Where a drone's level cross tube meets a leaning leg, a clamp in two halves holds them. Design the half that takes the nuts. Datum: the crossing of the two axes, x outboard and y up; the halves meet in this plane, with 0.5 mm left free on each side of it.

- Cross tube: 16 mm outside, running inboard from the leg.
- Leg: 20 mm outside, its top leaning inboard by 21.5°.
- Two M3 × 30 bolts cross the tubes at (0, 0) and (−30, 0). Their heads seat on the other half, 12.5 mm from the plane; lock nuts are 4 mm high.
- The other half has clear holes for 2.9 × 13 mm tapping screws at (−30, ±15.5) and (16.3, 6.4). The heads seat 3.5 mm from the plane.
- Load: 210 N along the cross tube in a hard landing, and 50 N down from the tank.
- Outdoors, with crop chemicals.
- 800 a year.

Two half-round seats at an odd angle would take long to mill. At 800 a year a small mould is cheaper, and glass-filled nylon is strong enough for these loads.

- The shell is 3 mm thick. It grips 30 mm of the leg and reaches 40 mm along the cross tube, so the bolt at 30 mm has material on both sides.
- Nut seats lie 12.5 mm from the plane. With the other half that makes a grip of 25 mm, and the 30 mm bolt fills its nut.
- The bolts, not friction, carry the landing. At the leg each half offers 3 × 2.5 mm of bearing, so 210 N gives 14 MPa.
- Three 7 mm bosses with 2.3 mm pilot holes give the tapping screws 9 mm of thread. They hold the halves while the bolts go in.
- The half-round seats open towards the joint plane, and the end faces lean by 1.5°, so it leaves the mould without slides.

The model, in build123d:

```python
"""Tee half B."""

import math
from functools import cache
from build123d import *

CLEAR = {3: 3.4, 4: 4.5, 5: 5.5, 6: 6.6}
CLOSE_HOLE = 3.2
GEAR_D = 20
LEAN = 21.5
SIN, COS = math.sin(math.radians(LEAN)), math.cos(math.radians(LEAN))
CROSS_D = 16
TEE_WALL, TEE_COLLAR, TEE_REACH, TEE_GAP, TEE_EAR, TEE_BOSS, TEE_PILOT = 3, 15, 40, 0.5, 4.5, 6.5, 2.3
TEE_BOLT, TEE_PAD, PAD_D = 30, 12.5, 8
TEE_SCREWS = [(-TEE_BOLT, 15.5), (-TEE_BOLT, -15.5), (17.5 * COS, 17.5 * SIN)]
TEE_BOLTS = [(-TEE_BOLT, 0), (0, 0)]  # through the cross tube, and through the leg
X, Y, Z = Vector(1, 0, 0), Vector(0, 1, 0), Vector(0, 0, 1)
CUT = Mode.SUBTRACT


def rod(d, start, way, length, mode=Mode.ADD):
    add(Solid.make_cylinder(d / 2, length, Plane(start, z_dir=way)), mode=mode)


def cone(d0, d1, start, way, length, mode=Mode.ADD):
    add(Solid.make_cone(d0 / 2, d1 / 2, length, Plane(start, z_dir=way)), mode=mode)


def bore(d, start, way, depth, lead_in=0):
    rod(d, start, way, depth, CUT)
    if lead_in:
        cone(d + 2 * lead_in, d, start, way, lead_in, CUT)


def outline(corners, plane=Plane.XY):
    """A sketch from corners (x, y) or (x, y, radius)."""
    spots, runs = [Vector(c[0], c[1]) for c in corners], []
    for k, (corner, spot) in enumerate(zip(corners, spots)):
        back, on = (spots[k - 1] - spot).normalized(), (spots[(k + 1) % len(spots)] - spot).normalized()
        r, half = corner[2] if len(corner) > 2 else 0, math.radians(back.get_angle(on)) / 2
        runs.append([spot + back * (r / math.tan(half)), spot + (back + on).normalized() * (r / math.sin(half) - r), spot + on * (r / math.tan(half))] if r else [spot])
    edges = []
    for run, after in zip(runs, runs[1:] + runs[:1]):
        edges += [Edge.make_three_point_arc(*run)] if len(run) > 1 else []
        edges += [Edge.make_line(run[-1], after[0])] if (after[0] - run[-1]).length > 1e-5 else []
    return plane * Face(Wire(edges))


def prism(corners, low, high, plane=Plane.XY, mode=Mode.ADD):
    extrude(outline(corners, plane.offset(low)), high - low, dir=plane.z_dir, mode=mode)


LEG_WAY = Vector(-SIN, COS, 0)  # in a tee: x outward, y up


def along_leg(out, up):
    return (out * COS - up * SIN, out * SIN + up * COS)


def tee_half(side):
    """Half of the tee that clamps a cross tube to a leg. Its ends lean in for draft."""
    leg_r, cross_r, ear, draft = GEAR_D / 2 + TEE_WALL, CROSS_D / 2 + TEE_WALL, TEE_EAR, math.tan(math.radians(1.5))
    (ex, ey), tip = TEE_SCREWS[0], 17.5 + ear
    flange = [(ex - ear, ey + ear, 3.5), (ex - ear, -ey - ear, 3.5), (ex + ear, -ey - ear, 3.5), (-16, -12), along_leg(0, -12), along_leg(leg_r - 1, -12), (*along_leg(tip, -ear), 3), (*along_leg(tip, ear), 3),
              along_leg(leg_r - 1, 12), along_leg(0, 12), (-20, 12), (ex + ear, ey + ear, 3.5)]
    with BuildPart() as tee:
        rod(2 * leg_r, LEG_WAY * -TEE_COLLAR, LEG_WAY, 2 * TEE_COLLAR)
        rod(2 * cross_r, (0, 0, 0), -X, TEE_REACH)
        for s in (1, -1):
            add(Plane(LEG_WAY * (s * TEE_COLLAR), x_dir=LEG_WAY.cross(Z), z_dir=LEG_WAY * s + Z * (side * draft)) * Solid.make_box(2 * leg_r + 1, 30, 2, Plane((-leg_r - 0.5, -15, 0))), mode=CUT)
        add(Plane(X * -TEE_REACH, x_dir=Y, z_dir=-X + Z * (side * draft)) * Solid.make_box(30, 30, 2, Plane((-15, -15, 0))), mode=CUT)
        prism(flange, *sorted((side * TEE_GAP, side * (TEE_GAP + TEE_WALL))))
        cone(PAD_D + 0.6, PAD_D, (-TEE_BOLT, 0, 0), Z * side, TEE_PAD)
        split(bisect_by=Plane.XY.offset(side * TEE_GAP), keep=Keep.TOP if side > 0 else Keep.BOTTOM)
        bore(GEAR_D, LEG_WAY * -30, LEG_WAY, 60)
        bore(CROSS_D, (0, 0, 0), -X, 60)
        bore(PAD_D, (0, 0, side * TEE_PAD), Z * side, TEE_WALL)
        for x, y in TEE_BOLTS:
            bore(CLOSE_HOLE, (x, y, 0), Z * side, TEE_PAD)
        for x, y in TEE_SCREWS:
            if side > 0:
                bore(CLEAR[3], (x, y, 0), Z, cross_r)
            else:
                cone(7, 6.8, (x, y, -TEE_GAP - TEE_WALL), -Z, TEE_BOSS)
                cone(TEE_PILOT - 0.1, TEE_PILOT + 0.1, (x, y, -TEE_GAP), -Z, TEE_WALL + TEE_BOSS, CUT)
    return tee.part


@cache
def make_tee_half_b():
    return tee_half(-1)


result = make_tee_half_b()
```
